- Passes the force of four springs into the base of a processor cooler, pressing it on the processor.
- Datum: centre of the base block's underside, which lies on this part.
- Block: 52 x 62 mm, with M3 threads at x = ±23, y = ±28.25 mm.
- A copper plate, 41 mm in x by 45 mm in y, passes down through the middle.
- Four vertical screws with 5 mm shanks stand at x = ±40, y = ±40 mm and slide freely. A 7 mm clip on each stops against this part's underside. Springs on 9 mm washers press down around them.
- Load at each screw: 69 N for years, and about 140 N when someone pushes the tower.
- The processor's lid, 38 x 38 mm under the copper plate, is only 2.6 mm below the datum, and the socket's frame round it lies lower still; nothing here may touch either.
- Dry indoor air. 50,000 a year.

Thickness is the tight dimension: 2 mm of steel leaves the underside 0.6 mm above the lid's level, clear of the socket's frame round it. The fixing screws therefore sit in countersinks, flush with the underside.

The part is a 52 x 66 mm frame round the copper plate, with 0.7 mm of play, and a 10 mm wide arm runs diagonally to each spring. The arm's lever from the fixing screw is 20.7 mm. Through the countersunk hole about 6.2 mm of width remains, so 140 N gives 140 × 20.7 / (6.2 × 2² / 6) = 700 MPa. Soft steel would stay bent.

C45 is stamped soft, then hardened and tempered between plates to keep it flat, and nickel plated. It is ordered at 36 to 39 HRC, which yields above 900 MPa; the usual temper of C45 yields at about 490 MPa and would stay bent too. A 12 mm radius blends each arm into the frame's end.

The 5.4 mm arm holes let the shanks slide with 0.2 mm of play all round.

The part in FreeCAD (millimetres):

```python
"""Bracket. Its underside is at z = 0, so the brief's datum is at z = 2.

Its four arm holes let the screws through to the posts of the LGA2011 square socket frame.
"""

import FreeCAD as App
import Part
from FreeCAD import Vector

POST_PITCH = 80
BRACKET_T = 2
BRACKET_W = 52
BRACKET_L = 66
ARM_W, ARM_ROOT, ARM_ROOT_R, ARM_HOLE = 10, (25, 28), 12, 5.4
WINDOW_PLAY, WINDOW_R = 0.7, 1  # round the contact plate
SINK_D = 6.3
SINK_HOLE = 4.1
WAIST_W = 41
BOLT_X, BOLT_Y = 23, 28.25  # M3, into the base block
PLATE_W = WAIST_W
PLATE_L = 45


def rounded(corners, thickness):
    """A plate from corners (x, y, radius)."""
    points = [Vector(x, y, 0) for x, y, r in corners]
    plate = Part.Face(Part.makePolygon(points + points[:1])).extrude(Vector(0, 0, thickness))
    for x, y, r in corners:
        middle = Vector(x, y, thickness / 2)
        edge = min(plate.Edges, key=lambda e: e.CenterOfMass.distanceToPoint(middle))
        plate = plate.makeFillet(r, [edge])
    return plate


def both_sides(half):
    """Corners of the side at +x, followed by their mirror image."""
    return half + [(-x, y, r) for x, y, r in reversed(half)]


def bracket_outline():
    """Corners of the bracket's side at +x: a frame with an arm to each post."""
    root, post = Vector(*ARM_ROOT), Vector(POST_PITCH / 2, POST_PITCH / 2)
    along = (post - root).normalize()
    across = Vector(along.y, -along.x) * (ARM_W / 2)
    end = post + along * (ARM_W / 2)
    side = root + across + along * ((BRACKET_W / 2 - (root + across).x) / along.x)
    rear = root - across + along * ((BRACKET_L / 2 - (root - across).y) / along.y)
    arm = [(p.x, p.y, r) for p, r in ((side, 3), (end + across, 4.95), (end - across, 4.95), (rear, ARM_ROOT_R))]
    return [(x, -y, r) for x, y, r in reversed(arm)] + arm


window_x, window_y = PLATE_W / 2 + WINDOW_PLAY, PLATE_L / 2 + WINDOW_PLAY
window = rounded(both_sides([(window_x, -window_y, WINDOW_R), (window_x, window_y, WINDOW_R)]), BRACKET_T)

bracket = rounded(both_sides(bracket_outline()), BRACKET_T).cut(window)
for sx in (-1, 1):
    for sy in (-1, 1):
        post = Vector(sx * POST_PITCH / 2, sy * POST_PITCH / 2, 0)
        bracket = bracket.cut(Part.makeCylinder(ARM_HOLE / 2, BRACKET_T, post))

        # 90 degree countersink in the underside
        bolt = Vector(sx * BOLT_X, sy * BOLT_Y, 0)
        bracket = bracket.cut(Part.makeCylinder(SINK_HOLE / 2, BRACKET_T, bolt))
        bracket = bracket.cut(Part.makeCone(SINK_D / 2, 0, SINK_D / 2, bolt))

result = bracket
Part.show(result)
```
